Needed 1,000 times a year, this is the fixed internal gear of a 100:1 strain wave drive, and it takes the reaction to 3.5 N m. A steel cup with 200 outer teeth, module 0.1, 30 degrees, 3 mm wide and 20.10 mm across when round, is sprung 0.1 mm outward at two opposite places and must mesh there; the ring is lowered over the cup before that, with the teeth's upper ends level with the ring's top. It sits in a 30 mm bore, with its top face 5 mm above a shoulder that is open inside 21.5 mm, with six M2 threads on a 25.5 mm circle from 0 degrees and a 2 mm pin at 90 degrees on the same circle.

The cup falls back two teeth a turn, so 200 teeth at 100:1 call for 202 here. They slide on steel under grease. Ductile iron suits that, since its graphite keeps the pair from scuffing.

The ring is turned to 29.985 mm, a close fit that centres the mesh, and the teeth are broached. The bottom 1.7 mm is bored to 21.5 mm, clear of the 20.38 mm tooth roots, so there are teeth only where the cup has them. A chamfer on their lower edge leads the cup in.

The tips stand at 20.11 mm, 0.01 mm over the round cup. Sprung, the cup reaches 20.30 mm, so the teeth engage 0.095 mm deep.

Six 2.2 mm holes leave 1.1 mm of iron outside them and 1.5 mm to the tooth roots. The pin fixes the angle. Alone it would see 3,500 / 12.75 = 275 N, or 87 MPa in shear.

The part in CadQuery (millimetres):

```python
"""Circular spline."""

import math
import cadquery as cq

output_turn = 90  # a tooth gap is centred at this angle, in line with the pin
gear_slip = 0.015
lead_in, edge = 0.4, 0.2  # chamfers
clear = {2: 2.2, 3: 3.4, 4: 4.5}  # ISO 273 clearance holes
dowel_slip_d = 2.02


def polar(r, angle):
    return r * math.cos(math.radians(angle)), r * math.sin(math.radians(angle))


def circle_of(pcd, count, first=0):
    return [polar(pcd / 2, first + 360 * k / count) for k in range(count)]


spline_d = 30
spline_h = 5
cup_room_d = 21.5
spline_spots = circle_of(25.5, 6)
spline_dowel = [polar(25.5 / 2, 90)]
module = 0.1
spline_teeth = 202
face_w = 3
pressure_angle = 30
spline_tip_d, spline_root_d = module * (spline_teeth - 0.9), module * (spline_teeth + 1.8)
spline_section = [
    (cup_room_d / 2, 0),
    ((spline_d - gear_slip) / 2, 0),
    ((spline_d - gear_slip) / 2, spline_h),
    (spline_tip_d / 2, spline_h),
    (spline_tip_d / 2, spline_h - face_w - 0.3),
    (cup_room_d / 2, spline_h - face_w - 0.3),
]


def tooth_ring(teeth, inner_d, outer_d, first=0, relief=0.0):
    """Corners of a ring of ridges, half a pitch less the relief wide on the pitch circle. At 200 teeth the involute is straight within a micron."""
    pitch_r, slope = module * teeth / 2, math.tan(math.radians(pressure_angle))
    half = lambda r: math.degrees((math.pi * module / 4 - relief / 2 - (r - pitch_r) * slope) / r)
    flanks = [(inner_d / 2, -1), (outer_d / 2, -1), (outer_d / 2, 1), (inner_d / 2, 1)]
    return [polar(r, first + 360 * k / teeth + side * half(r)) for k in range(teeth) for r, side in flanks]


spline_gaps = tooth_ring(spline_teeth, spline_tip_d - 0.01, spline_root_d, output_turn)

part = cq.Workplane("XZ").polyline(spline_section).close().revolve(360, (0, 0, 0), (0, 1, 0))
part = part.faces("<Z").edges(cq.selectors.RadiusNthSelector(-1)).chamfer(lead_in)
part = part.faces(">Z").edges(cq.selectors.RadiusNthSelector(-1)).chamfer(edge)
part = part.edges("%CIRCLE").edges(cq.selectors.RadiusNthSelector(0)).edges("<Z").chamfer(0.3)

part = (
    part.faces(">Z")
    .workplane(origin=(0, 0, spline_h))
    .pushPoints(spline_spots)
    .hole(clear[2])
    .pushPoints(spline_dowel)
    .hole(dowel_slip_d)
)

gaps = cq.Workplane("XY").polyline(spline_gaps).close().extrude(spline_h)

result = part.cut(gaps)
```
